Half of a hidden, sprung hinge, this part ties a 2 mm pin to the wooden base of a small box and stops the lid at 78° open. Measured from the pin's axis, the base has a kerf 1.2 mm wide, centred 2.5 mm in front and 12 mm deep, with a floor flat for 37 mm and ends rising at 16 mm radius; the rim beside it is recessed to 2.75 mm below the axis, over 61 mm, and open to the rear, where a 45° bevel lowers its floor from 1 mm behind the axis on. The lid's matching half turns on the pin at 23.5 to 30 mm either side of the middle. A spring hook 8.4 mm wide pulls upward with up to 41 N, 6.5 mm below the axis. At the stop, a 10 N push 97 mm from the axis adds to 60 N·mm from the spring. The part also carries 9 mA from a soldered wire 25 mm right of the middle, where a groove 6 mm wide opens the kerf to the front. Yearly need: 50,000.

One strip has to be leg, bearing, stop and conductor, so I stamp it from 1 mm HC340LA, a cold-forming steel, in a progressive die and nickel it for solder and contact.

Two eyes, each 6.5 mm wide, are curled 280° to the pin's own size and squeezed shut to grip it. They end 0.15 mm short of the lid's running eyes. Between them a tab 31 mm wide bends down 39°, half the opening angle, so that it meets its opposite number face to face. It reaches 3.8 mm from the axis: (970 + 60) / 3.8 = 270 N. At the bend into the leg, 4 mm from that force, that makes about 210 MPa. Mild steel can yield at 140 MPa, so a tab of it may bend under that push. HC340LA yields at over 300 MPa whichever way the strip runs, 1.4 times that stress, and still takes the 0.5 mm bends. It springs back more than mild steel, so the die bends it further. The lid's tab takes the same force, so I ask the designer of that half for the same steel.

A 9 x 2.5 mm window takes the hook on its upper edge. The leg's lower corners are cut to touch the kerf's rising ends, which centres it. Four barbs, lanced 5° to alternate sides, bite into the kerf's walls. A lanced tag takes the wire.

The model, in FreeCAD:

```python
"""Base leaf."""

import FreeCAD as App
import Part
from FreeCAD import Vector
from math import cos, radians, sin, sqrt, tan

OPEN = 78
PIN_D = 2
PIN_L = 60
LEAF_T = 1  # HC340LA: in mild steel the stop may bend
LEAF_R = 0.5
BASE_EYE = PIN_D / 2
CURL = 280
LEG_Y, LEG, RELIEF = 3, 12, 0.5  # the leg's front face and its foot, from the pin
KNUCKLE, END_PLAY = 6.5, 0.15
STOP_W, STOP_REACH = 31, 3.8  # the open stop: a tab on each leaf, which meet face to face behind the pin
WINDOW_W, WINDOW_H, HOOK = 9, 2.5, 6.5  # the spring's seat
BARB, BARB_X, BARB_Z, BARB_RISE = (2.5, 3), (14.5, 19.5), 9.5, 5  # lanced to both sides, they centre the leg and bite into the kerf
TAG, TAG_X, TAG_Z, TAG_RISE = (2, 3), 25, 7, 60  # solder tag
SAW_D = 32
KERF_RUN = 37
BASE_END = PIN_L / 2 - KNUCKLE - END_PLAY
BASE_EYES = [(-BASE_END, KNUCKLE - BASE_END), (BASE_END - KNUCKLE, BASE_END)]
STOP = (-STOP_W / 2, STOP_W / 2)


def leaf_strips(eye):
    """A leaf's section between the knuckles, through a knuckle, and through the stop tab, whose face lies halfway between the open leaves."""
    leg, fold, flange, half = LEG - eye - LEAF_T - LEAF_R, (-90, LEAF_R), LEG_Y - LEAF_T - LEAF_R, radians(OPEN / 2)
    setback = (LEAF_R + LEAF_T) * tan(half / 2)
    stop = [flange + eye / tan(half) - setback, (-OPEN / 2, LEAF_R), STOP_REACH - eye / sin(half) - setback]
    return [leg - RELIEF], [leg, fold, flange, (CURL, eye)], [leg, fold, *stop]


LANCES = [(TAG, TAG_X, TAG_Z, TAG_RISE), *[(BARB, side * x, BARB_Z, rise) for side in (-1, 1) for x, rise in zip(BARB_X, (BARB_RISE, -BARB_RISE))]]


def kerf_rise(x):
    """How far the kerf's floor has risen at x. A leaf's corners touch it there, and that centres the leaf."""
    return SAW_D / 2 - sqrt((SAW_D / 2) ** 2 - (abs(x) - KERF_RUN / 2) ** 2)


def ahead(at, way, run):
    """The point a run further on."""
    return at + Vector(0, run * cos(way), run * sin(way))


def beside(at, way, gap):
    """The point a gap to the left."""
    return at + Vector(0, -gap * sin(way), gap * cos(way))


def strip(start, heading, thickness, moves):
    """The section of a bent strip, given along its middle line."""
    at, way, half = start, radians(heading), thickness / 2
    foot = Part.LineSegment(beside(at, way, -half), beside(at, way, half)).toShape()
    sides = {half: [], -half: []}
    for move in moves:
        last, last_way = at, way
        if isinstance(move, tuple):
            turn, radius = radians(move[0]), move[1] + half
            middle, middle_way = ahead(at, way + turn / 4, 2 * radius * sin(abs(turn) / 4)), way + turn / 2
            at, way = ahead(at, way + turn / 2, 2 * radius * sin(abs(turn) / 2)), way + turn
            for gap, edges in sides.items():
                arc = Part.Arc(beside(last, last_way, gap), beside(middle, middle_way, gap), beside(at, way, gap))
                edges.append(arc.toShape())
        else:
            at = ahead(at, way, move)
            for gap, edges in sides.items():
                edges.append(Part.LineSegment(beside(last, way, gap), beside(at, way, gap)).toShape())
    tip = Part.LineSegment(beside(at, way, half), beside(at, way, -half)).toShape()
    return Part.Face(Part.Wire([foot, *sides[half], tip, *reversed(sides[-half])]))


end = PIN_L / 2
pieces = []
for moves, spans in zip(leaf_strips(BASE_EYE), ([(-end, end)], BASE_EYES, [STOP])):
    for left, right in spans:
        section = strip(Vector(left, LEAF_T / 2 - LEG_Y, -LEG), 90, LEAF_T, moves)
        pieces.append(section.extrude(Vector(right - left, 0, 0)))
part = pieces[0].multiFuse(pieces[1:]).removeSplitter()

part = part.cut(Part.makeBox(WINDOW_W, LEAF_T, WINDOW_H, Vector(-WINDOW_W / 2, -LEG_Y, -HOOK - WINDOW_H)))
for side in (-1, 1):
    corner = [(side * KERF_RUN / 2, -LEG), (side * end, -LEG), (side * end, kerf_rise(end) - LEG)]
    outline = Part.makePolygon([Vector(x, -LEG_Y, z) for x, z in corner + corner[:1]])
    part = part.cut(Part.Face(outline).extrude(Vector(0, LEAF_T, 0)))

for (width, length), x, root, rise in LANCES:
    place = Vector(x, LEAF_T / 2 - LEG_Y, -root)
    tab = Part.makeBox(width, LEAF_T, length, Vector(-width / 2, -LEAF_T / 2, 0))
    bend = Part.makeCylinder(LEAF_T / 2, width, Vector(-width / 2, 0, 0), Vector(1, 0, 0))
    part = part.cut(tab.translated(place))
    part = part.fuse(tab.rotated(Vector(0, 0, 0), Vector(1, 0, 0), rise).translated(place))
    part = part.fuse(bend.translated(place)).removeSplitter()

result = part
Part.show(result)
```
